This part carries a balance's 185 mm square pan on the load post, and holds the stops that catch tilt. The post's top is z = 0: 10 mm thick in y, 44 mm wide in x, with M4 threads at x = ±6.5. Flexure clamps stand 3.1 mm high on it, from x = ±15 outward.

The way up is a 34 mm hole through a steel roof (top at z = 6.1) and the deck (z = 10.5). Four 9 mm deck holes at x = ±58, y = ±54 let M4 x 20 stop screws stand 0.9 mm over the roof. Collars round all five holes reach z = 14. Spills lie 1.4 mm deep on the deck.

Conductive rubber seats 3.1 mm high snap into 4 mm holes in 2.5 mm of metal at x, y = ±82.5. The pan's underside is at z = 28.1, its lower edge at z = 16. Its inside corners have 9.1 mm radius about the seats; locate it there, and keep it square.

Loads: 45.1 N over one seat without the stops meeting; a hand's 200 N there puts 200 x 117 / 79 = 296 N on a stop. The pan is earthed through this part. 3,000 a year.

Four far corners and one small hub call for a ribbed aluminium casting. I die-cast it in A380, mill the hub's slot and tap the stop holes.

Four arms run to the seats. Each is a channel with a 2.5 mm web and sloping sides, which is stiff for its weight. The sides end 2.5 mm above the deck, clear of a 1.4 mm spill. Ribs run out from the hub and stop 2 mm above the collars.

The sides slope at 20°. At the tips this leads the pan down until its corners have 0.5 mm of play.

The hub is a cup about 27 mm across at its foot, which leaves 3 mm all round in the 34 mm holes and, more tightly, 15 - 13.7 = 1.3 mm to the flexure clamps. Its floor is 5 mm thick and takes two screws. A slot 10.15 mm wide and 2 mm deep straddles the 10 mm post, and touches it over 25 mm, so it lets a pan corner swing by 0.15 / 25 x 127 = 0.8 mm.

At each stop screw a boss thickens the web to 6 mm, for the thread that bears the leaning hand.

The part in CadQuery (millimetres):

```python
"""Pan carrier. The slot across its hub straddles the load post, which keeps the pan square.

Here z = 0 is the bench; the post's top, z = 0 in the brief, is at z = 71 (HUB_Z).
"""

from math import cos, pi, radians, sin, sqrt, tan
import cadquery as cq

PAN = 185
PAN_R = 10
PAN_H = 13
PAN_T = 0.91
PAN_Z = 100
CELL_Z = 20
GUIDE_Z = (6, 51)
CARRIER_Z, RIB_Z, CARRIER_TOP, CARRIER_T, CARRIER_SLOPE, ARM_SPREAD = 84, 87, 96, 2.5, 20, 10  # the first three are heights from the bench
HUB_D, HUB_FLOOR, HUB_KEY, HUB_SCREW_X = 27, 5, (10.15, 2), 6.5
SEAT_AT = PAN / 2 - PAN_R
SEAT_STEM = 4
OVERLOAD_STOPS = [(s * 58, t * 54) for s in (-1, 1) for t in (-1, 1)]
STOP_BOSS_H = 6


def level(z0, z1):
    """A workplane at z0 that faces z1."""
    return cq.Workplane(cq.Plane((0, 0, z0), (1, 0, 0), (0, 0, 1 if z1 > z0 else -1)))


def peg(d, z0, z1, draft, at=((0, 0),)):
    """Drafted round bosses or core pins: d across at z0, narrowing toward z1."""
    return level(z0, z1).pushPoints(list(at)).circle(d / 2).extrude(abs(z1 - z0), taper=draft)


def rib(reach, width, angle):
    """A drafted rib through the hub, narrowing downward."""
    face = cq.Sketch().rect(2 * reach, width).vertices().fillet(0.5)
    top = WEB_Z + 0.5
    return level(top, RIB_Z).placeSketch(face).extrude(top - RIB_Z, taper=2).rotate((0, 0, 0), (0, 0, 1), angle)


HUB_Z, WEB_Z = CELL_Z + GUIDE_Z[1], CARRIER_TOP - CARRIER_T


def star_outline(z, tip, root):
    """The outline of four tapering arms at height z, with radius tip at their ends and root between them."""
    spread = radians(ARM_SPREAD)
    seat = SEAT_AT * sqrt(2)
    notch = (seat * sin(spread) + tip + root) / sin(pi / 4 + spread)

    def arc(reach, angle, radius, turns):
        return [
            (reach * cos(angle) + radius * cos(angle + t), reach * sin(angle) + radius * sin(angle + t))
            for t in turns
        ]

    arcs = []
    for k in range(4):
        a = k * pi / 2
        arcs.append(arc(notch, a, root, (5 * pi / 4 - spread, pi, 3 * pi / 4 + spread)))
        arcs.append(arc(seat, a + pi / 4, tip, (spread - pi / 2, 0, pi / 2 - spread)))

    path = cq.Workplane("XY", origin=(0, 0, z)).moveTo(*arcs[0][0]).threePointArc(*arcs[0][1:])
    for start, middle, end in arcs[1:]:
        path = path.lineTo(*start).threePointArc(middle, end)
    return path.close().val()


def carrier_star(inset):
    """Four tapering arms: their outside for inset 0, the channel under them for inset CARRIER_T. The sloping tips lead the pan in, to 0.5 of play."""
    slope = radians(CARRIER_SLOPE)
    tip = PAN_R - PAN_T - 0.5 + (PAN_Z - PAN_H - CARRIER_Z) * tan(slope) - inset / cos(slope)
    root = 20 + inset
    top = CARRIER_TOP - inset
    lean = (top - CARRIER_Z) * tan(slope)
    sections = [star_outline(CARRIER_Z, tip, root), star_outline(top, tip - lean, root + lean)]
    return cq.Workplane(obj=cq.Solid.makeLoft(sections, True))


def carrier_cup():
    return peg(HUB_D - 2 * CARRIER_T + 1.7, CARRIER_TOP, HUB_Z + HUB_FLOOR, 2)


def carrier_casting():
    channel = carrier_star(CARRIER_T)
    for angle, reach, width in ((0, 45, 4), (90, 45, 4), (45, 65, 3), (135, 65, 3)):  # ribs from the hub
        channel = channel.cut(rib(reach, width, angle))
    screws = [(s * HUB_SCREW_X, 0) for s in (-1, 1)]
    seats = [(s * SEAT_AT, t * SEAT_AT) for s in (-1, 1) for t in (-1, 1)]
    return (
        carrier_star(0)
        .cut(channel)
        .union(peg(HUB_D + 1.8, WEB_Z + 0.5, HUB_Z - HUB_KEY[1], 2))
        .union(peg(8.5, WEB_Z + 0.5, CARRIER_TOP - STOP_BOSS_H, 3, OVERLOAD_STOPS))
        .cut(carrier_cup())
        .cut(peg(4.9, HUB_Z + HUB_FLOOR, HUB_Z - HUB_KEY[1], 2, screws))
        .cut(peg(SEAT_STEM + 0.1, CARRIER_TOP, WEB_Z, 2, seats))
    )


slot = cq.Workplane("XY").box(2 * HUB_D, HUB_KEY[0], HUB_Z, centered=(True, True, False))
stop_holes = (
    cq.Workplane("XY", origin=(0, 0, CARRIER_TOP - STOP_BOSS_H))
    .pushPoints(OVERLOAD_STOPS)
    .circle(4 / 2)
    .extrude(STOP_BOSS_H)
)

result = carrier_casting().cut(slot).cut(stop_holes)
```
